Gas valves and a battery sit behind a grill's control panel, facing a firebox wall that reaches about 280 °C. A heat shield goes on that wall.

Datum: on the wall's surface, at the centreline, level with the lower panel screws. Up is along the wall.

- Four M5 panel screws, 234 mm to each side, at 0 and 92.5 up, clamp the shield under the panel's flanges. The flanges cover 224 to 246 mm from centre and must lie flat.
- At least 20 mm is free in front of the wall.
- These pass through, and the shield must drop over them from above:
  - ignition leads in 13 mm bushes, 34 to each side, 2 down
  - manifold brackets, from 49 to 71 to each side, up to 47.5 up
  - burner tubes with straps, 35 wide, centred 141 to each side, up to 28 up
- One per grill, 2,000 a year.

An air gap does most of the work, so the sheet stands 8 mm off the wall between its two flat feet. The feet lie under the panel's flanges and share their screws, which saves separate fixings. Each 45° step starts 220 mm from centre, 4 mm inside the flange, so the flange lies flat.

The sheet is 490 mm wide and 120 mm high, from 14 mm below the lower screws to 14 mm above the upper ones.

Everything that passes through is cleared by notches open at the bottom edge, so the shield can be lowered over fitted parts. The centre notch rises to 10 mm, those for the brackets to 52 and those for the tubes to 32, with about 4 to 6 mm of clearance. Bigger notches would let more heat past.

Stainless 304, 0.91 mm thick, is laser cut and folded with four bends. The screw holes are 6.6 mm.

The part in FreeCAD (millimetres):

```python
"""Valve shield."""

from math import cos, radians, tan

import FreeCAD as App
import Part
from FreeCAD import Vector

SIDES = (-1, 1)
THIN = 0.91
BEND_R = 1.6
FRONT_LEAN = 18
BURNER_X = 141
PANEL_X, PANEL_END_FLANGE = 246, 22
PANEL_SCREW_X = 234
PANEL_SCREW_Z = (64, 152)
SHIELD_GAP = 8
BRACKET_X = 71


def edges_along(shape, axis):
    return [e for e in shape.Edges if abs(e.tangentAt(e.FirstParameter).dot(axis)) > 0.999]


foot, jog = PANEL_X - PANEL_END_FLANGE - 4, SHIELD_GAP
rise = [(z - PANEL_SCREW_Z[0]) / cos(radians(FRONT_LEAN)) for z in PANEL_SCREW_Z]
miter = THIN * tan(radians(45 / 2))

line = [(1 - PANEL_X, THIN), (-foot, THIN), (jog - foot, jog + THIN), (foot - jog, jog + THIN), (foot, THIN), (PANEL_X - 1, THIN)]
inner = [(1 - PANEL_X, 0), (miter - foot, 0), (miter + jog - foot, jog), (foot - jog - miter, jog), (foot - miter, 0), (PANEL_X - 1, 0)]
points = [Vector(x, -14, z) for x, z in line + inner[::-1]]
profile = Part.Face(Part.makePolygon(points + points[:1]))
shield = profile.extrude(Vector(0, rise[1] + 28, 0))

# inside of the bends, then outside
for outside, radius in ((False, BEND_R), (True, BEND_R + THIN)):
    bends = []
    for edge in edges_along(shield, Vector(0, 1, 0)):
        center = edge.CenterOfMass
        on_outside = center.z < 0.01 or center.z > jog + THIN - 0.01
        if abs(center.x) < foot + 1 and on_outside == outside:
            bends.append(edge)
    shield = shield.makeFillet(radius, bends)

# notches that just clear the leads, the brackets and the burner tubes
for xs, width, length, radius in (
    ((0,), 2 * BRACKET_X, 100, 4),
    ((11 - BRACKET_X, BRACKET_X - 11), 34, 184, 4),
    ((-BURNER_X, BURNER_X), 44, 144, 16),
):
    for x in xs:
        notch = Part.makeBox(width, length, 20, Vector(x - width / 2, -40 - length / 2, 0))
        notch = notch.makeFillet(radius, edges_along(notch, Vector(0, 0, 1)))
        shield = shield.cut(notch)

screw_holes = [
    Part.makeCylinder(3.3, 6, Vector(s * PANEL_SCREW_X, y, -3))
    for s in SIDES
    for y in rise
]

result = shield.cut(screw_holes)
Part.show(result)
```
